Power, signals and 6 bar air enter a robot's round base, 720 mm in outside diameter, through a window 156 mm wide and 160 mm high. Design the housing that covers this window and carries two size 16 B bulkhead sockets (cut-out 35 × 86 mm, four M4 screws on 32 × 103 mm, flange 44 × 114 mm, 18 mm deep behind the face) and one air fitting with a 20 mm thread and a 24 mm hexagon; flat plates will close its top and bottom. Cables up to 14 mm thick run straight inward from the sockets, plugs are pulled by hand, the air is full of fine dust, and the yearly need is 150.

Dust decides the joint: the housing is welded all round to the base, so it is S235 like any weldable plate part. One laser-cut blank, 4.76 mm thick, is folded twice into a channel 180 mm wide and 230 mm high. Its 170 mm inside clears the 156 mm window on both sides.

The sides are 80 mm deep, so their inner edges just touch the 720 mm cylinder while the face stands 70 mm clear of it in the middle. The sockets take 18 mm of that, and the cables go straight on through the window.

The sockets stand upright, 40 mm to each side of the middle and 15 mm above it, which leaves 36 mm between their flanges for fingers. The air fitting's 20.5 mm hole lies 65 mm below the middle, clear of both flanges. The eight M4 threads are tapped in the wall, so that no small nuts have to be held through the window.

CAD program (build123d, mm):

```python
"""Inlet box. A channel over the drum's cable window, welded tight all round with its two caps; its face carries the power, signal and air sockets.
The origin is the middle of the face's outer side; y points up, and z points away from the base."""

import math
from build123d import *

ARM_T = 4.76
DRUM_D = 720
INLET_R = 430
INLET_W = 180
INLET_H = 240
SOCKET_Y, SOCKET_UP, SOCKET_SCREWS, SOCKET_CUT, AIR_DOWN = 40, 15, (32, 103), (35, 86), 65  # size 16 B bulkhead housings
X, Y, Z = Vector(1, 0, 0), Vector(0, 1, 0), Vector(0, 0, 1)
DOWN = (Align.CENTER, Align.CENTER, Align.MAX)


def at(x=0, y=0, z=0, up=Z, along=None):
    """A place whose z points along up."""
    return Location(Plane((x, y, z), x_dir=along or (Y if abs(up.X) > 0.9 else X), z_dir=up))


def spots(points, z=0, up=Z):
    return [at(x, y, z, up) for x, y in points]


def grid(width, length):
    return [(x, y) for x in (-width / 2, width / 2) for y in (-length / 2, length / 2)]


def drill(places, d, depth):
    with Locations(*places):
        Cylinder(d / 2, depth, align=DOWN, mode=Mode.SUBTRACT)


def outline(points, plane=Plane.XY, corner=fillet):
    """A polygon; a third number rounds (or chamfers) that corner."""
    ring = [p[:2] for p in points]
    turn = sum(a[0] * b[1] - a[1] * b[0] for a, b in zip(ring, ring[1:] + ring[:1]))
    with BuildSketch(plane) as sketch:
        Polygon(*(ring if turn > 0 else ring[::-1]), align=None)
        for x, y, size in (p for p in points if len(p) > 2):
            corner(sketch.vertices().sort_by_distance((x, y, 0))[0], size)
    return sketch.sketch


def folded(points, t, plane=Plane.XY, radius=None):
    """Section of a bent sheet that lies to the left of the line through points."""
    points, radius = [Vector(*p) for p in points], radius or t
    lefts = [Z.cross(b - a).normalized() for a, b in zip(points, points[1:])]
    near, far = [], []
    for point, before, after in zip(points, lefts[:1] + lefts, lefts + lefts[-1:]):
        other, turn = point + (before + after) * (t / (1 + before.dot(after))), before.cross(after).Z
        radii = [(), ()] if abs(turn) < 1e-9 else [(radius + t,), (radius,)] if turn > 0 else [(radius,), (radius + t,)]
        near.append((point.X, point.Y, *radii[0]))
        far.append((other.X, other.Y, *radii[1]))
    return outline(near + far[::-1], plane)


SOCKETS = spots([(-SOCKET_Y, SOCKET_UP), (SOCKET_Y, SOCKET_UP)])
SOCKET_HOLES = [socket * hole for socket in SOCKETS for hole in spots(grid(*SOCKET_SCREWS))]
INLET_DEEP = INLET_R - math.sqrt((DRUM_D / 2) ** 2 - (INLET_W / 2 - ARM_T) ** 2)

half = INLET_W / 2
with BuildPart() as box:
    extrude(folded([(half, -INLET_DEEP), (half, 0), (-half, 0), (-half, -INLET_DEEP)], ARM_T, Plane.XZ), INLET_H / 2 - ARM_T, both=True)
    with Locations(*SOCKETS):
        Box(*SOCKET_CUT, ARM_T, align=DOWN, mode=Mode.SUBTRACT)
    drill(SOCKET_HOLES, 4, ARM_T)
    drill([Pos(0, -AIR_DOWN, 0)], 20.5, ARM_T)

result = box.part
```
